This is the outermost of three shafts nested in a robot's forearm. It takes the wrist's roll drive from a gear at the elbow to a reducer of 81:1 at the tip.

A splined sleeve goes on each end; its seat is 16 mm deep and will be cut to suit your shaft, and the two seat floors are 1,243 mm apart. The sleeves may be 82 mm outside, since the whole bundle slides in through an 84 mm hole. The next shaft runs inside yours and measures 60 mm at its widest; the two turn at different speeds and must never touch.

Peak torque is 146 N·m, reversing. Speed is about 1,215 rpm. The space is closed and dry. Twist matters, as it shows at the tool after division by 81. Make 600 a year.

A shaft around another shaft has to be a tube. With 60 mm inside and 82 for the sleeves, S355 tube of 75 x 2.5 mm fits: its 70 mm bore leaves 5 mm all round the inner shaft, and the sleeve keeps a wall over it.

Torque is no problem: 146,000 / 19,980 = 7 MPa. Stiffness is good too. The tube winds up by 3 mrad at peak, which is 0.04 mrad at the joint. Its first bending speed, taken as a beam simply supported at both ends, is about 8,000 rpm, far above the 1,215 it runs at.

The stock tube is sawn square to 1,243 mm. Tube of this size is held only to about ±0.35 mm outside, so a seat that fits one plain tube jams on the next or lets the sleeve sit off centre. The last 20 mm of each end is therefore turned to 74.2 h9, both ends true to each other. The sleeves' designer is asked to bore the seats to 74.3 mm, so that the broach for the splines, 74.2 mm across, passes through them without cutting. The turned ends keep a wall of 2.1 mm, with 9 MPa in it at peak torque. Then the sleeves are welded on. The splines stay in these short pieces, where they are cheaper than on a long thin tube.

The model, in OpenSCAD:

```openscad
/* J4 shaft. */

$fn = 96;

FOREARM = 1705;

BEARING = [90, 115, 13];  // 6818
BULKHEAD_X = -58;
GEAR_SEAL = [90, 110, 12];
GEAR_BEARING_END = BULKHEAD_X + BEARING[2];
GEAR_SEAL_X = GEAR_BEARING_END + 1 + GEAR_SEAL[2];  // its air side
GEAR_CONE = GEAR_SEAL_X + 2 + 6;  // the small end of the cone that leads the seal's lip onto its land
SHAFT = [75, 70];  // outside, bore
TURNED_END = [74.2, 20];  // diameter, to h9, and length; both ends true to each other, for the sleeves' seats of 74.3
SLEEVE_SPLINES = 40;
SLEEVE_X = [GEAR_CONE, FOREARM - 406];  // the mouths of the rear and front sleeves, from the elbow
SHAFT_X = [SLEEVE_X[0] + SLEEVE_SPLINES, SLEEVE_X[1] - SLEEVE_SPLINES];

module shaft() {
    outside = SHAFT[0];
    bore = SHAFT[1];
    rear = SHAFT_X[0];
    front = SHAFT_X[1];
    turned = TURNED_END[0];
    length = TURNED_END[1];

    rotate_extrude()
        polygon([
            [bore / 2, rear], [turned / 2, rear],
            [turned / 2, rear + length], [outside / 2, rear + length],
            [outside / 2, front - length], [turned / 2, front - length],
            [turned / 2, front], [bore / 2, front]
        ]);
}

shaft();
```
